This part closes the starboard shoulder of a folding drone from below and supports the foot of the front arm's hinge.

Take the centre of the hinge pin's lower end as datum, and measure along and square to the hinge axis. The pin is 3.5 mm thick with an M2 thread in its end. Round it turns a steel sleeve, 8.8 mm outside with a 0.3 mm chamfer and 3.56 mm inside, whose foot is 0.15 mm above the datum. A spring pushes the sleeve down with up to 115 N while the arm is swung.

The body's flank stands 6.65 mm inboard and closes in on the axis by 11° further down. The shoulder above reaches about 7 mm outboard beside the axis, but only 6.3 mm at 8 mm ahead and 6.2 mm at 7 mm aft; it ends 10.5 to 11 mm ahead, and 20.5 mm aft along the flank. Do not stand proud of it. The folded arm lies aft: from 9.5 mm aft onward, stay under a plane that falls 20°.

Visible, outdoors, 100,000 a year.

The spring's 115 N decides the material. It lands on the sleeve's foot, a ring of 43 mm², which makes 3 MPa. Under the head of the M2 screw it is 115 N on 7.5 mm², or 15 MPa. Glass-filled nylon bears both, and moulding gives the outside shape.

The top is flat and meets the pin's end. The screw passes a 2.2 mm hole in a 1.6 mm floor, and its head disappears in a 4.4 mm well.

Below, the body narrows over 11 mm and runs out on the flank, so that the shoulder ends in a smooth shape. Its aft corner is cut off at 20° for the folded arm. The top reaches 5.9 mm outboard. At 6.9 mm both outboard corners would stand proud of the shoulder, the front one by 0.6 mm and the aft one by 0.7 mm, because the shoulder reaches only 6.3 mm at 8 mm ahead and 6.2 mm at 7 mm aft. Now they stay 0.4 mm and 0.3 mm inside it. The edge between them is straight, so beside the axis it lies about 1.1 mm inside.

Three pockets are cored from the side that lies on the flank, where nobody sees them. The first two leave a web for the screw, 6.5 mm wide at the flank and 6.7 mm at the axis. With these alone, the body aft of them would be solid and about 5.5 mm thick, beside a floor of 1.6 mm, and would sink on its visible face. So the third begins 10.7 mm aft and leaves walls of about 2 mm under the 20° slope and behind the outside.

CAD program (FreeCAD, mm):

```python
"""Hinge cover starboard.

The origin lies on the hinge's axis, 6.15 mm above the pin's lower end. In the finished part x points outboard, y ahead
and z up the axis; the port twin is drawn first, with y aft, and then mirrored.
"""

import math
import FreeCAD as App
import Part
from FreeCAD import Vector

KNUCKLE_Z = (-6, 6.5)
COVER_LEVELS = [
    (0, [(-6.65, -10.4), (5.9, -10.4, 2.5), (5.9, 9, 2.5), (-6.65, 20)]),  # its outboard corners stay inside the shoulder
    (2, [(-6.2, -10.2), (5.6, -10.2, 2.5), (5.6, 8.6, 2.5), (-6.2, 19.6)]),
    (11, [(-4.4, -7.4), (-3.1, -7.4, 0.6), (-3.1, 12.4, 0.6), (-4.4, 15)]),
]


def tan(degrees):
    return math.tan(math.radians(degrees))


def outline(points, z):
    """A closed wire through (x, y) or (x, y, soft); each corner is eased over that length."""
    spots = [Vector(p[0], p[1], z) for p in points]
    bends = []
    for k, here in enumerate(spots):
        before, after = spots[k - 1] - here, spots[(k + 1) % len(spots)] - here
        ease = points[k][2] if len(points[k]) > 2 else 0
        bends.append((here + before.normalize() * ease, here, here + after.normalize() * ease, ease))
    edges = []
    for (start, here, end, ease), following in zip(bends, bends[1:] + bends[:1]):
        if ease:
            curve = Part.BezierCurve()
            curve.setPoles([start, here, end])
            edges.append(curve.toShape())
        edges.append(Part.LineSegment(end, following[0]).toShape())
    return Part.Wire(edges)


def inset(points, by):
    """The counterclockwise polygon with every side moved inward."""
    ring = points[1:] + points[:1]
    normals = [Vector(a[1] - b[1], b[0] - a[0], 0).normalize() for a, b in zip(points, ring)]
    moves = [(normals[k - 1] + n) * (by / (1 + normals[k - 1].dot(n))) for k, n in enumerate(normals)]
    return [(p[0] + m.x, p[1] + m.y) for p, m in zip(points, moves)]


def stack(levels):
    """A solid through polygons, each given with its height."""
    return Part.makeLoft([outline(points, z) for z, points in levels], True, True)


def side_wire(points, x):
    """A closed polygon through (y, z)."""
    return Part.makePolygon([Vector(x, y, z) for y, z in points + points[:1]])


def prism(points, x0, x1, draft=0.0):
    """The polygon in y and z at x0 drawn to x1, growing smaller by the draft."""
    foot = side_wire(points, x0)
    if not draft:
        return Part.Face(foot).extrude(Vector(x1 - x0, 0, 0))
    return Part.makeLoft([foot, side_wire(inset(points, abs(x1 - x0) * tan(draft)), x1)], True, True)


def cover_pockets():
    """Cored from the side that lies on the flank."""
    top = KNUCKLE_Z[0] - 0.15
    profile = [(-9, top - 1.2), (2.2, top - 1.5), (-3.4, top - 7.9), (-9, top - 8.4)]
    wire = Part.makePolygon([Vector(x, -20, z) for x, z in profile + profile[:1]])
    side = Part.Face(wire).extrude(Vector(0, 40, 0))
    # the aft pocket leaves 2 mm under the folded arm's slope and behind the outside
    under_slope = prism([(10.7, top - 9), (20, top - 9), (20, top - 5.9), (10.7, top - 2.5)], -7, -1, 1)
    behind_outside = stack([(top - 9, [(-9, 9), (-1.2, 9), (-9, 16.5)]), (top - 2, [(-9, 9), (2, 9), (-9, 19.5)])])
    pockets = []
    for y0, y1 in ((-6.8, -3.2), (3.2, 9.2)):
        pockets.append(side.common(prism([(y0, -20), (y1, -20), (y1, 0), (y0, 0)], -10, 3, 1)))
    pockets.append(side.common(under_slope).common(behind_outside))
    return pockets


def make_hinge_cover_port():
    """Closes the shoulder from below and bears the foot of the hinge pin. Drawn about the hinge's axis."""
    top = KNUCKLE_Z[0] - 0.15
    cover = stack([(top - down, plan) for down, plan in COVER_LEVELS])
    cover = cover.cut(prism([(9.5, top + 0.1), (21, top - 4.1), (21, top + 0.1)], -9, 9))  # the folded arm lies here
    for pocket in cover_pockets():
        cover = cover.cut(pocket)
    down = Vector(0, 0, -1)
    cover = cover.cut(Part.makeCylinder(1.1, 4, Vector(0, 0, top + 1), down))
    cover = cover.cut(Part.makeCone(2.2, 2.2 + 12.4 * tan(1), 12.4, Vector(0, 0, top - 1.6), down))
    return cover


def make_hinge_cover_starboard():
    return make_hinge_cover_port().mirror(Vector(0, 0, 0), Vector(0, 1, 0))


result = make_hinge_cover_starboard()
Part.show(result)
```
